Where a drone's arm tube ends inside the body, its power lead needs a soft grip. The lead must not chafe on the tube's edge, and the slack stored in the tube must stay there when the arm is folded by hand.

Datum: the tube's inner end at x = 0, x into the tube, z up from its axis. The tube is eight-sided, 40 mm over flats outside and 37 inside. The lead is two 10 AWG silicone wires and two thin signal wires in braid, about 11 mm across at its widest, and passes at z = +5.

An M3 screw comes down through the tube's top at x = 5; its tip stops at z = 13. A 7 mm stop washer lies across the tube's end, centred at z = -22.4. The place is damp and sees some pesticide mist. We need 12,000 a year.

The bush has to hold by its own squeeze, so it is pressed in EPDM, which stands the damp. The plug is eight-sided like the tube and 8 mm long. It starts at 37.8 mm over flats and tapers to 37, so it enters easily and tightens as it goes home.

A 2 mm flange covers the tube's sharp end. It is cut off at z = -17.4, which leaves 1.5 mm to the stop washer.

The M3 screw adds some grip: its tip bites 0.5 mm into the floor of a slot 4 mm wide. The slot runs out at the plug's inner end, so the mould opens along the tube without a loose core. For the same reason the screw is no positive lock: if the bush is pulled back into the body, only the squeeze and this bite hold it. A pull into the tube is taken by the flange. The lead's bore is 9.5 mm, less than the bundle's width, so the rubber grips it.

The model, in build123d:

```python
"""Root bush."""

import math
from build123d import *

def sin(degrees):
    return math.sin(math.radians(degrees))


def cos(degrees):
    return math.cos(math.radians(degrees))


def swung(x, y, degrees):
    """The point (x, y) turned about the origin."""
    return x * cos(degrees) - y * sin(degrees), x * sin(degrees) + y * cos(degrees)


RIGHT = (1, 0, 0)
TUBE_AF, TUBE_WALL, TUBE_CORNER = 40, 1.5, 6
CLAMP_T = 10
LIMIT_Z = -22.4
BUSH_L, BUSH_FLANGE, BUSH_BORE = 8, 2, 9.5  # a rubber bush grips the lead at each end of an arm
ROOT_LEAD_Z = 5
STRETCH = 0.8


def outline(points, radius=0):
    """A polygon with rounded corners."""
    area = sum(a[0] * b[1] - a[1] * b[0] for a, b in zip(points, [*points[1:], points[0]]))
    with BuildSketch() as sketch:
        Polygon(*(points if area > 0 else points[::-1]), align=None)
        if radius:
            fillet(sketch.vertices(), radius)
    return sketch.sketch


def octagon(flats, radius):
    return outline([swung(flats / 2 / cos(22.5), 0, 22.5 + 45 * k) for k in range(8)], radius)


def rod(at, along, d, length):
    return Solid.make_cylinder(d / 2, length, Plane(at, z_dir=along))


def block(x0, x1, y0, y1, z0, z1):
    return Solid.make_box(x1 - x0, y1 - y0, z1 - z0, Plane((x0, y0, z0)))


with BuildPart() as bush:
    extrude(Plane.YZ * octagon(TUBE_AF, TUBE_CORNER), amount=-BUSH_FLANGE)
    split(bisect_by=Plane.XY.offset(LIMIT_Z + 5))  # clear of the limit washer
    extrude(Plane.YZ * octagon(TUBE_AF - 2 * TUBE_WALL + STRETCH, TUBE_CORNER - TUBE_WALL), amount=BUSH_L, taper=3)
    add(block(CLAMP_T / 2 - 2, BUSH_L, -2, 2, 13.5, TUBE_AF / 2), mode=Mode.SUBTRACT)  # the retaining screw's tip bites into this slot
    add(rod((-BUSH_FLANGE, 0, ROOT_LEAD_Z), RIGHT, BUSH_BORE, BUSH_FLANGE + BUSH_L), mode=Mode.SUBTRACT)

result = bush.part
```
